Two ball bearings, 12 × 28 × 8 mm, carry a gear shaft in a robot's wrist at up to 4,300 rpm. Their inner rings, 17 mm across at the face, have to be held apart on the 12 mm shaft while an M4 screw of grade 12.9 clamps the whole stack with about 7 kN. The housing keeps the outer rings apart with a step 21.96 mm long and 24 mm in bore, and these rings must not be squeezed against it. There are two such shafts in each robot, so 3,000 pieces are wanted a year.

A plain sleeve between the inner rings does the job. Its length matters most: at 22 mm it is 0.04 mm longer than the housing's step, so the screw clamps only the inner rings and the shaft turns freely.

Its outside is 16 mm, which stays on the 17 mm ring faces and leaves 4 mm to the housing all round. The 12.2 mm bore slips over the shaft.

After the 0.2 mm chamfers, each end bears on a ring from 12.6 to 15.6 mm, or 66 mm². The 7 kN make 106 MPa there, which C45 takes without bedding in, so the clamping stays. The sleeve is turned from bar and is the same from both ends.

The part in OpenSCAD (millimetres):

```openscad
// Bearing spacer.

$fn = 96;

edge = 0.2;
spacer_length = 22;
outside = 16;
inside = 12.2;

// A sleeve with each free edge chamfered.
rotate_extrude()
    polygon([
        [outside / 2 - edge, 0],
        [outside / 2, edge],
        [outside / 2, spacer_length - edge],
        [outside / 2 - edge, spacer_length],
        [inside / 2 + edge, spacer_length],
        [inside / 2, spacer_length - edge],
        [inside / 2, edge],
        [inside / 2 + edge, 0]
    ]);
```
